- Main structure of a humanoid's right upper arm, between the shoulder-roll drive and the arm's twist drive.
- Datum: roll axis is z, x runs to the elbow, z = 0 at the back of the roll gear's ring.
- Roll gear: Ø70 ring, twelve M3 on Ø62 from behind; input bearing Ø13 × 5 from z = −8.5, under a Ø26 × 1.5 retainer with three M2 on Ø18.5, the first toward the motor; input shaft's flange Ø34, back to z = −2.
- Roll motor: Ø40, parallel to z, 61.1 mm out at +13°, ±0.75 mm for tension; face at z = −7.5, with a Ø14 pilot and three M3 on Ø26 at 60°, 180° and 300° from the motor's direction.
- Belt case at z = −10, on Ø64: three M3 at 90°, 180° and 270° from the motor's direction, two Ø2.5 dowels at ±120° from it.
- Twist motor: Ø35, along x at y = 21.4, z = 18, in a round mount Ø39 × 8 centred at z = 19. The mount is eccentric by 1 mm and turns to tighten the belt; an M3 set screw from the +z side locks it, at x = 177.4.
- Twist gear case at x = 181.4: M4 at (y, z) = (−16, 36), (−16, 0), (4, 37); Ø2.5 dowel at (4, −1).
- Covers: M3 at x = 114 and 151, z = 14.
- Peaks: 39 Nm from the shoulder, 21 Nm twist.
- Yearly need: two.

The difficulty is the roll motor. It is sunk to a 2.5 mm seat so that its belt runs near its front bearing, and its pocket then takes most of the plate just where 39 Nm has to pass.

The frame is milled from one piece of 6061-T6, so the metal round the pocket can be shaped freely. A collar rises 8 mm above the plate and leads the load round the motor into the walls of the channel beyond. Near the far end the sill on the −y side widens by 5 mm. I estimate 165 MPa at the peak, below the yield of 6061-T6 but worth a strain-gauge test.

The channel is 37 mm wide inside, with 3.5 mm walls and a web at least 5 mm thick against the twist. The 8 mm foot has a Ø39 hole. The Ø35 motor passes through it already fixed in its mount, so this motor can be fitted from the end.

The model, in build123d:

```python
"""Upper arm frame R."""

import math
from functools import cache
from types import SimpleNamespace as Sizes
from build123d import *

def both(v):
    return -v, v


UPPER_ARM, FOREARM = 275, 295
SIZE_20 = Sizes(od=70, wide=6, pcd=62, holes=12, cup=51, long=14, bore=16, boss=32, boss_t=2, boss_pcd=24, boss_holes=9, boss_from=0,
                wave_bore=20, wave_pcd=26, wave_flange=34, housing=78, bearing=(50, 66, 8), ring_t=3, ring_pcd=72, disc_pcd=41, screw=14, grams=(62, 22, 46))
SIZE_17 = Sizes(od=60, wide=5, pcd=54, holes=8, cup=43, long=12.5, bore=11, boss=27.2, boss_t=1.7, boss_pcd=19.5, boss_holes=8, boss_from=22.5,
                wave_bore=15, wave_pcd=21, wave_flange=29, housing=66, bearing=(40, 51, 5), ring_t=4, ring_pcd=58, disc_pcd=34, screw=12, grams=(45, 17, 38))
SPLINE_SCREW_Z = -2.8
NIP = 0.2  # a bearing stands so far proud of its housing or hub, so that its ring, disc or retainer clamps it
PLATE_BACK, PLATE_FACE, DRIVE_BACK = -6, 2, -10  # the plate that closes a gear, and the pad behind it that holds the input bearing and the motor
TWIST_HUB_FACE = 29
INPUT_BEARING = (6, 13, 5)
PIVOT_BEARING = (10, 19, 5)
ROLL_BEARING = (5, 11, 5)
PITCH_BEARING = (35, 55, 10)
INPUT_SEAT, PIVOT_SEAT, PITCH_SEAT, ROLL_SEAT = (size[1] - 0.01 for size in (INPUT_BEARING, PIVOT_BEARING, PITCH_BEARING, ROLL_BEARING))  # a light press, against a shoulder or flange
INPUT_BEARING_Z = -8.5
INPUT_SHOULDER_D = 11
WAVE_FLANGE_Z = -2
RETAINER_D = 26
RETAINER_PCD = 18.5
ELBOW_REACH = 42
MOTOR_150 = Sizes(name="150 W", d=40, long=71, shaft=6, reach=13, flats=(0, 90), pilot=14, pcd=26, screw=3, thread=6.5, angles=(60, 180, 300), encoder=(32, 12), grams=460)
MOTOR_90 = Sizes(name="90 W", d=35, long=71, shaft=4, reach=13, flats=(0, 90), pilot=14, pcd=26, screw=3, thread=6.5, angles=(60, 180, 300), encoder=(32, 12), grams=330)
MOTOR_17 = Sizes(name="17 W", d=25, long=42, shaft=3, reach=16, flats=(0,), pilot=9, pcd=17, screw=2, thread=4, angles=(90, 270), encoder=(23, 8), grams=90)
MOTOR_SEAT_T, MOTOR_PLAY, MOTOR_RIM = 2.5, 0.4, 3.5  # the large motors are sunk to a thin seat, so that their belts run close to their front bearings
TENSION = 0.75
ECCENTRIC = 1  # the twist motors, whose screws lie under their gears, are turned tight in eccentric mounts
BELT_SHOULDER = Sizes(name="3GT", pitch=3, under=0.38, teeth=(18, 50), wide=7, hub=0, rim=0.8, screw=3, case_r=28.5, case_pcd=64)
BELT_ELBOW = Sizes(name="3GT", pitch=3, under=0.38, teeth=(18, 40), wide=7, hub=0, rim=0.8, screw=3, case_r=24, case_pcd=55)
BELT_TWIST = Sizes(name="2GT wide", pitch=2, under=0.25, teeth=(18, 44), wide=10, hub=0, rim=0.8, screw=3)
BELT_WRIST = Sizes(name="2GT narrow", pitch=2, under=0.25, teeth=(16, 24), wide=5, hub=4, rim=0.6, screw=2)
BELT_TEETH = {"Pitch": (BELT_SHOULDER, 81), "Roll": (BELT_SHOULDER, 76), "Twist": (BELT_TWIST, 54), "Elbow": (BELT_ELBOW, 65),
              "Forearm": (BELT_WRIST, 39), "Wrist pitch": (BELT_WRIST, 108), "Wrist roll": (BELT_WRIST, 49)}
PULLEY_GAP = 0.5
LIMB_Z, CHANNEL_WALL, CHANNEL_TOP = 18, 3.5, 22
UPPER = Sizes(gear=SIZE_20, motor=MOTOR_150, belt="Roll", angle=-13, next_motor=MOTOR_90, next_belt="Twist", channel=84, web=5, trough=26, foot_t=8, mount=39, screw=4,
              pillars=[(-16, -18), (-16, 18), (4, -19)], dowel=(4, 19), covers=(114, 151), inlet=((93, -20), 2, 7))
LOWER = Sizes(gear=SIZE_17, motor=MOTOR_90, belt="Elbow", angle=-45, next_motor=MOTOR_17, next_belt="Forearm", channel=70, web=2, trough=27, foot_t=5, mount=24, screw=3,
              pillars=[(-16, -20), (-16, 20), (11, -19)], dowel=(11, 19), covers=(80, 104), inlet=((102, -12), 10, 12))
DOWEL_D, FOOT_TOP, SILL_TOP = 2.5, 25, 6
COLLAR_TOP, COLLAR_HORNS = 10, (22, 17)  # on the upper arm a collar carries the channel's walls round the sunk motor; its outer and inner horn end so far past the motor's axis
FLARE_W, FLARE_FROM, FLARE_TO = 5, 36, 14  # the inner wall's sill widens by so much, between these distances before the foot
UNIT_FACE = 35
WRIST_PLATE_T = 5
WRIST_BASE = 108
FOREARM_HUB_T = 4.5
PITCH = {2: 0.4, 2.5: 0.45, 3: 0.5, 4: 0.7, 5: 0.8, 6: 1.0, 8: 1.25, 10: 1.5, 16: 1.5}
CLEAR = {2: 2.4, 2.5: 2.9, 3: 3.4, 4: 4.5, 5: 5.5, 6: 6.6, 8: 9}
HEAD_D = {2: 3.8, 2.5: 4.5, 3: 5.5, 4: 7, 5: 8.5, 6: 10, 8: 13}
LEAD_IN = 0.3
CENTRE = [(0, 0)]
ACROSS_Y = Plane.ZX  # (z, x), drawn along y


def polar(r, angle, centre=(0, 0)):
    return centre[0] + r * math.cos(math.radians(angle)), centre[1] + r * math.sin(math.radians(angle))


def circle_of(pcd, count, start=0.0, centre=(0, 0)):
    return [polar(pcd / 2, start + 360 * k / count, centre) for k in range(count)]


def band(*posts):
    """The face inside a band drawn anticlockwise round posts (x, y, r): r = 0 is a sharp corner, r < 0 a hollow one."""
    ways = [math.atan2(b[1] - a[1], b[0] - a[0]) + math.asin((a[2] - b[2]) / math.dist(a[:2], b[:2])) for a, b in zip(posts, posts[1:] + posts[:1])]
    touch = lambda p, way: Vector(p[0] + p[2] * math.sin(way), p[1] - p[2] * math.cos(way))
    edges = []
    for k, p in enumerate(posts):
        come, go = ways[k - 1], ways[k]
        turn = (go - come) % math.tau if p[2] > 0 else -((come - go) % math.tau)
        if p[2] and 1e-6 < abs(turn) < math.tau - 1e-6:
            edges.append(Edge.make_three_point_arc(touch(p, come), touch(p, come + turn / 2), touch(p, go)))
        edges.append(Edge.make_line(touch(p, go), touch(posts[(k + 1) % len(posts)], go)))
    return Face(Wire(edges))


def corner_posts(corners):
    """The posts that round the corners (x, y, r) of an anticlockwise outline."""
    posts = []
    for k, (x, y, r) in enumerate(corners):
        here = Vector(x, y)
        back, on = ((Vector(*corners[i][:2]) - here).normalized() for i in (k - 1, (k + 1) % len(corners)))
        centre = here + (back + on).normalized() * (r / math.sin(math.radians(back.get_angle(on)) / 2)) if r else here
        posts.append((centre.X, centre.Y, math.copysign(r, on.cross(back).Z)))
    return posts


def outline(*corners):
    return band(*corner_posts(corners))


def oblong(x0, x1, y0, y1, r=0):
    return outline((x0, y0, r), (x1, y0, r), (x1, y1, r), (x0, y1, r))


def disc(d, centre=(0, 0)):
    return Face(Wire.make_circle(d / 2, Plane((*centre, 0))))


def slot(centre, travel, d, angle=0):
    return band((*polar(-travel, angle, centre), d / 2), (*polar(travel, angle, centre), d / 2))


def pad(faces, z0, z1, on=Plane.XY, mode=Mode.ADD):
    faces = faces if isinstance(faces, list) else [faces]
    extrude([on.offset(z0) * face for face in faces], abs(z1 - z0), dir=on.z_dir * (z1 - z0), mode=mode)


def pocket(faces, z0, z1, on=Plane.XY):
    pad(faces, z0, z1, on, Mode.SUBTRACT)


def holes(points, d, z0, z1, on=Plane.XY):
    pocket([disc(d, p) for p in points], z0, z1, on)


def turned(profile, points=CENTRE, on=Plane.XY, mode=Mode.ADD):
    """Revolves corners (d, z), or (d, z, chamfer), about an axis at each point."""
    corners = []
    for k, (d, z, *chamfer_size) in enumerate(profile):
        here = Vector(d / 2, 0, z)
        towards = [(Vector(n[0] / 2, 0, n[1]) - here).normalized() for n in (profile[k - 1], profile[(k + 1) % len(profile)])]
        corners += [here + way * chamfer_size[0] for way in towards] if chamfer_size else [here]
    for p in points:
        place = on * Pos(*p)
        revolve(place * Face(Wire.make_polygon(corners)), Axis(place.position, on.z_dir), mode=mode)


def seat(points, d, z0, z1, on=Plane.XY):
    """A bored or reamed seat that opens at z0, with its lead-in."""
    inward = math.copysign(LEAD_IN, z1 - z0)
    turned([(0, z0), (d + 2 * LEAD_IN, z0), (d, z0 + inward), (d, z1), (0, z1)], points, on, Mode.SUBTRACT)


def tapped(points, m, z0, z1, on=Plane.XY):
    """Blind threads from z0 to z1, with the core drilled three pitches further."""
    core = z1 + math.copysign(3 * PITCH[m], z1 - z0)
    turned([(0, z0), (m, z0), (m, z1), (m - PITCH[m], z1), (m - PITCH[m], core), (0, core)], points, on, Mode.SUBTRACT)


def sunk(points, m, z0, z1, depth, on=Plane.XY):
    """Clearance holes, counterbored from z0 for cap screws."""
    holes(points, CLEAR[m], z0, z1, on)
    holes(points, HEAD_D[m] + 0.5, z0, z0 + math.copysign(depth, z1 - z0), on)


def reamed(points, d, z0, z1, on=Plane.XY):
    """Blind dowel holes from z0 to z1, drilled a little further."""
    holes(points, d, z0, z1, on)
    holes(points, d - 0.2, z0, z1 + math.copysign(1.6, z1 - z0), on)


def centres(name):
    """The distance between the pulleys that a stock belt gives."""
    belt, teeth = BELT_TEETH[name]
    straight = (teeth - sum(belt.teeth) / 2) * belt.pitch
    step = (belt.teeth[1] - belt.teeth[0]) * belt.pitch / math.tau
    return (straight + math.sqrt(straight ** 2 - 8 * step ** 2)) / 4


MOTOR_FACE = DRIVE_BACK + MOTOR_SEAT_T
for limb in (UPPER, LOWER):
    belt = BELT_TEETH[limb.next_belt][0]
    limb.gap = 2 * (PULLEY_GAP + belt.hub + belt.rim) + belt.wide
    limb.motor_at = polar(centres(limb.belt), limb.angle)
    limb.offset = centres(limb.next_belt)
    limb.half = limb.next_motor.d / 2 + 1 + CHANNEL_WALL
UPPER.end = UPPER_ARM - ELBOW_REACH - TWIST_HUB_FACE + DRIVE_BACK - UPPER.gap
LOWER.end = FOREARM - WRIST_BASE - FOREARM_HUB_T - UNIT_FACE - WRIST_PLATE_T - LOWER.gap
FAR = 300


def limb_screws(limb):
    return [(x, -4) for x in limb.covers]


def spline_screws(gear, angle=0):
    return circle_of(gear.pcd, gear.holes, 180 / gear.holes + angle)


def retainer_screws(angle=0):
    return circle_of(RETAINER_PCD, 3, angle)


def case_screws(belt, angle=0):
    return circle_of(BELT_TEETH[belt][0].case_pcd, 4, 90 + angle)[:3]


def case_dowels(limb, angle=0):
    """They bring the pivot bearing in the belt case on to the gear's axis."""
    return [polar(BELT_TEETH[limb.belt][0].case_pcd / 2, angle + a) for a in both(90 + 360 / limb.gear.holes)]


def motor_screws(motor, centre=(0, 0), angle=0):
    """They lie clear of the belt's spans, where a key reaches them while it is on."""
    return [polar(motor.pcd / 2, angle + a, centre) for a in motor.angles]


def gear_seat(gear, angle=0):
    """In front, the pilot of a circular spline and room for the input shaft's flange. Behind, the input bearing lies between a shoulder and its retainer."""
    floor = INPUT_BEARING_Z + NIP
    seat(CENTRE, gear.od, PLATE_FACE, 0)
    holes(CENTRE, gear.wave_flange + 2, 0, WAVE_FLANGE_Z - 0.5)
    holes(CENTRE, INPUT_SHOULDER_D, 0, DRIVE_BACK)
    holes(CENTRE, RETAINER_D + 0.6, DRIVE_BACK, floor)
    seat(CENTRE, INPUT_SEAT, floor, INPUT_BEARING_Z + INPUT_BEARING[2])
    holes(retainer_screws(angle), 2, floor, 0)
    sunk(spline_screws(gear, angle), 3, DRIVE_BACK, 0, SPLINE_SCREW_Z - DRIVE_BACK)


def motor_slots(motor, centre, angle, z0, z1, on=Plane.XY):
    pocket([slot(centre, TENSION, motor.pilot + 0.2, angle), *(slot(p, TENSION, CLEAR[motor.screw], angle) for p in motor_screws(motor, centre, angle))], z0, z1, on)


def drive_seat(gear, motor, belt, angle=0):
    """The pad of a plate that carries a gear, the motor sunk beside it, and the belt's case."""
    centre = polar(centres(belt), angle)
    pad(band((0, 0, gear.housing / 2), (*centre, motor.d / 2 + MOTOR_RIM)), DRIVE_BACK, PLATE_BACK)
    gear_seat(gear, angle)
    pocket(slot(centre, TENSION, motor.d + MOTOR_PLAY, angle), PLATE_FACE, MOTOR_FACE)
    motor_slots(motor, centre, angle, DRIVE_BACK, MOTOR_FACE)
    tapped(case_screws(belt, angle), 3, DRIVE_BACK, DRIVE_BACK + 6.5)


def limb_frame(limb, plate, ribs=()):
    """A gear plate, a channel round the next motor, and a foot that holds this motor's mount. The channel's web takes the next joint's torque. ribs: the plan and the top of each."""
    y0, y1, foot_face = -limb.offset - limb.half, -limb.offset + limb.half, limb.end - limb.foot_t
    foot = Plane((limb.end, 0, LIMB_Z), x_dir=(0, -1, 0), z_dir=(1, 0, 0))
    with BuildPart() as part:
        pad(plate, PLATE_BACK, PLATE_FACE)
        pad(oblong(limb.channel, limb.end, y0, y1), PLATE_BACK, SILL_TOP)
        pad(outline((foot_face - 6, y0, 0), (limb.end, y0, 0), (limb.end, y1 + 6, 0), (foot_face, y1 + 6, 0), (foot_face, y1, 5.5), (foot_face - 6, y1, 0)), PLATE_BACK, SILL_TOP)
        pad(oblong(limb.channel, foot_face - 11, y0, y1), PLATE_BACK, CHANNEL_TOP)
        pocket(oblong(limb.channel, foot_face, -limb.offset - limb.trough / 2, -limb.offset + limb.trough / 2, 5.5), PLATE_BACK + limb.web, PLATE_FACE)
        pocket(oblong(0, foot_face, y0 + CHANNEL_WALL, y1 - CHANNEL_WALL, 5.5), PLATE_FACE, CHANNEL_TOP)
        for plan, top in ribs:
            pad(plan, PLATE_BACK, top)
        pocket(slot(limb.motor_at, TENSION, limb.motor.d + MOTOR_PLAY, limb.angle), PLATE_FACE, CHANNEL_TOP)
        pad(outline((-21, -FOOT_TOP, 5), (-y0, -FOOT_TOP, 10), (-y0, LIMB_Z - PLATE_BACK, 0), (-21, LIMB_Z - PLATE_BACK, 0)), -limb.foot_t, 0, foot)
        drive_seat(limb.gear, limb.motor, limb.belt, limb.angle)
        holes(case_dowels(limb, limb.angle), DOWEL_D, DRIVE_BACK, 0)
        holes([(limb.offset, -ECCENTRIC)], limb.mount, -limb.foot_t, 0, foot)
        holes([(limb.end - limb.foot_t / 2, -limb.offset)], 3, LIMB_Z, LIMB_Z + FOOT_TOP)  # for the mount's set screw
        holes(limb.pillars, CLEAR[limb.screw], -limb.foot_t, 0, foot)
        reamed([limb.dowel], DOWEL_D, 0, -5.5, foot)
        holes([(LIMB_Z + z, x) for x, z in limb_screws(limb)], 3, y0, y1, ACROSS_Y)
    return part.part


@cache
def make_upper_arm_frame_l():
    y0, y1 = -UPPER.offset - UPPER.half, -UPPER.offset + UPPER.half
    seat_post = (*UPPER.motor_at, UPPER.motor.d / 2 + MOTOR_RIM)
    (x, y, r), (outer, inner), start, foot_face, sill = seat_post, COLLAR_HORNS, UPPER.channel, UPPER.end - UPPER.foot_t, y1 + FLARE_W
    plate = band((0, 0, SIZE_20.housing / 2), (start, y0 + 10, 10), (UPPER.end, y0, 0), (UPPER.end, y1, 0), (start, y1 + 9, -9), seat_post)
    with BuildSketch() as collar:
        add(outline((x, y, 0), (x - outer, y - outer, 3), (x - outer, -FAR, 0), (start + 6, -FAR, 0), (start + 6, y0 + CHANNEL_WALL, 0), (start, y0 + CHANNEL_WALL, 5.5),
                    (start, y1 - CHANNEL_WALL, 5.5), (start + 6, y1 - CHANNEL_WALL, 0), (start + 6, y + r, 0), (x - inner, y + r, 3), (x - inner, y + inner, 3)))
        add(plate, mode=Mode.INTERSECT)
    flare = outline((foot_face - FLARE_FROM, y1, 0), (UPPER.end, y1, 0), (UPPER.end, sill + 6, 0), (foot_face, sill + 6, 0), (foot_face, sill, 5.5), (foot_face - FLARE_TO, sill, 10))
    return limb_frame(UPPER, plate, [(collar.face(), COLLAR_TOP), (flare, SILL_TOP)])


piece = make_upper_arm_frame_l()

with BuildPart() as part:
    add(piece)
    mirror(about=Plane.XZ, mode=Mode.REPLACE)

result = part.part
```
